Each end of a cable reel's layering spindle turns in an 8 × 16 × 5 ball bearing, and this part ties that bearing to a 6 mm side plate. One sits inside its plate with the bearing flush; the other sits outside, where the bearing stands 0.9 mm out of its seat on a wave washer. Four M3 screws come through the plate on a 26 mm circle. Belt and carriage load it with roughly 100 N. The reel stands in rain and splashed dirt, and 300 pieces are needed a year.

One shape serves both ends: the seat is 5 mm deep, so a bearing lies flush in it, or stands 0.9 proud with the washer behind.

It is turned from aluminium 6061-T6, with seat and face in one chucking. The seat measures 16.01, a sliding fit that lets the washer move the outer ring. A 13 mm bore runs right through. It leaves a 1.5 mm shoulder that touches the outer ring only, and a bearing can be pushed out from behind. The price is that splashes can reach the outer bearing through this bore; the inner one lies open toward the reel's inside. The cup has nothing to keep rain and dirt out, and a plain 688 would rust and wear there. So the designer of the spindle's bearings is asked for sealed stainless 688-2RS at both ends, 8 × 16 × 5, which fit the same seat, and for a wave washer of stainless spring steel, since the same splashes wet it.

The outside is 36 mm. On the 26 mm screw circle this leaves 3.5 mm of metal both between thread and seat and between thread and rim. A height of 12 gives the M3 screws ample thread, and the holes go through, so taps don't bottom.

The part in build123d (millimetres):

```python
"""Spindle cup."""

import math
from build123d import *

SMALL_CUP_D = 36
SMALL_CUP_T = 12
AXES = {"X": Vector(1, 0, 0), "Y": Vector(0, 1, 0), "Z": Vector(0, 0, 1)}
MIDDLE = [(0, 0)]
BASED = (Align.CENTER, Align.CENTER, Align.MIN)
CUT = Mode.SUBTRACT


def polar(r, angle, about=(0, 0)):
    return about[0] + r * math.cos(math.radians(angle)), about[1] + r * math.sin(math.radians(angle))


def ring_of(r, count, first=0, about=(0, 0)):
    return [polar(r, first + 360 * k / count, about) for k in range(count)]


def level(axis, at):
    return {"X": Plane.YZ.offset(at), "Y": Plane.XZ.offset(-at), "Z": Plane.XY.offset(at)}[axis]


def seat(axis, at, u=0, v=0, way=1):
    """A place on a level, with its z along the axis (way 1) or against it."""
    return Location(Plane(level(axis, at).from_local_coords((u, v)), x_dir=AXES["Y" if axis == "X" else "X"], z_dir=AXES[axis] * way))


def outline(plane, corners):
    """A closed sketch through corners (u, v). A third number rounds the corner, or chamfers it if it is negative."""
    points, runs = [Vector(c[0], c[1]) for c in corners], []
    for k, corner in enumerate(corners):
        here, size = points[k], corner[2] if len(corner) > 2 else 0
        back, on = (points[k - 1] - here).normalized(), (points[(k + 1) % len(points)] - here).normalized()
        half = math.acos(max(-1, min(1, back.dot(on)))) / 2
        reach = size / math.tan(half) if size > 0 else -size
        crown = here + (back + on).normalized() * (size / math.sin(half) - size) if size > 0 else None
        runs.append((here + back * reach, crown, here + on * reach))
    with BuildSketch(plane) as sketch:
        with BuildLine():
            for (start, crown, end), (following, _, _) in zip(runs, runs[1:] + runs[:1]):
                if crown is not None:
                    ThreePointArc(start, crown, end)
                elif (end - start).length > 1e-6:
                    Line(start, end)
                if (following - end).length > 1e-6:
                    Line(end, following)
        make_face()
    return sketch.sketch


def turn(axis, corners, mode=Mode.ADD):
    """Revolves a half section of (radius, length) about an axis."""
    plane = {"X": Plane(x_dir=(0, 1, 0), origin=(0, 0, 0), z_dir=(0, 0, -1)), "Y": Plane.XY, "Z": Plane.XZ}[axis]
    revolve(outline(plane, corners), Axis((0, 0, 0), AXES[axis]), mode=mode)


def boss(axis, a, b, d, spots=MIDDLE, mode=Mode.ADD):
    with Locations(*(seat(axis, min(a, b), *p) for p in spots)):
        Cylinder(d / 2, abs(b - a), align=BASED, mode=mode)


def drill(axis, a, b, d, spots=MIDDLE):
    boss(axis, a, b, d, spots, CUT)


SMALL_CUP_SCREWS = ring_of(13, 4, 0)

t = SMALL_CUP_T
with BuildPart() as cup:  # H7, for a sealed 688-2RS bearing
    turn("Z", [(6.5, 0), (SMALL_CUP_D / 2, 0, -0.5), (SMALL_CUP_D / 2, t, -0.5), (8.005, t, -0.4), (8.005, t - 5), (6.5, t - 5)])
    drill("Z", 0, t, 3, SMALL_CUP_SCREWS)

result = cup.part
```
